- Outer shell of a small panel gauge; it also retains the window.
- Datum: its rear edge, which meets the gauge body's rim (26.6 mm across).
- Body: a spigot 24.96 mm across and 1 mm long enters from behind. The joint is permanent and must put little heat into the window.
- Window: glass 24.8 mm across and 1.5 mm thick, loaded from behind, front face at 19.2 mm. A rubber ring behind it, 1.5 mm thick, seals outward against the shell's inside and pushes the glass forward. A 24.9 mm spacer, also loaded from behind, holds the ring there.
- The dial's markings, 18.6 mm across, must stay visible.
- Load: 200 N sideways from a hand, anywhere.
- Clean room, wiped with damp cloths.
- No more than 30 mm across. 3,000 a year.

Everything loads from behind, so the shell is a plain tube with a lip at the front. I turn it from 304 tube in soft jaws, because the wall is thin, and polish it for wiping.

The bore is 25 mm, which slides over the spigot and leaves 0.1 mm round the glass. It runs smooth to the lip, so the rubber ring has a clean wall to seal on. The lip is 0.5 mm thick with a 21.6 mm opening. It holds 1.6 mm of the glass's edge and leaves the markings clear.

The wall is 0.55 mm. A 200 N push at the front gives 200 x 19.7 = 3,940 N·mm at the rear, only about 14 MPa in the tube.

The rear edge is laser-welded to the body's rim in short pulses, nearly 18 mm from the glass. A low rounded ring runs beside that seam, and a 26.4 mm band round the front.

The model, in OpenSCAD:

```openscad
// Case.

$fn = 192;

EDGE = 0.2;  // broken edge
LEAD = 0.1;  // lead-in for the spigot, at the rear of the bore
DEPTH = 20.5;
CASE_D = 26.1;
OPENING_D = 21.6;
LIP_T = 0.5;
FRONT_R = 0.4;
BAND_D = 26.4;
BAND_L = 2.6;
BAND_BLEND = 0.6;
RIM_D = 26.6;
RIM_T = 0.8;
SEAM_W = 1.2;
CASE_BORE = 25;
CASE_L = DEPTH - RIM_T;

lip = CASE_L - LIP_T;
band = CASE_L - BAND_L;

// The rounded ring turned beside the weld rises from CASE_D to RIM_D; SEAM_W is its width.
seam_h = (RIM_D - CASE_D) / 2;
seam_r = (pow(SEAM_W / 2, 2) + pow(seam_h, 2)) / (2 * seam_h);
seam_a = asin(SEAM_W / 2 / seam_r);

// Points on an arc about c, from angle a0 to a1.
function arc(c, r, a0, a1, n = 16) =
    [for (i = [0 : n]) let (a = a0 + (a1 - a0) * i / n) c + r * [cos(a), sin(a)]];

module profile() {
    polygon(concat(
        arc([RIM_D / 2 - seam_r, SEAM_W / 2], seam_r, -seam_a, seam_a, 24),
        [[CASE_D / 2, band - BAND_BLEND], [BAND_D / 2, band]],
        arc([BAND_D / 2 - FRONT_R, CASE_L - FRONT_R], FRONT_R, 0, 90),
        arc([OPENING_D / 2 + EDGE, CASE_L - EDGE], EDGE, 90, 180),
        [[OPENING_D / 2, lip], [CASE_BORE / 2, lip],
         [CASE_BORE / 2, LEAD], [CASE_BORE / 2 + LEAD, 0]]
    ));
}

rotate_extrude() profile();
```
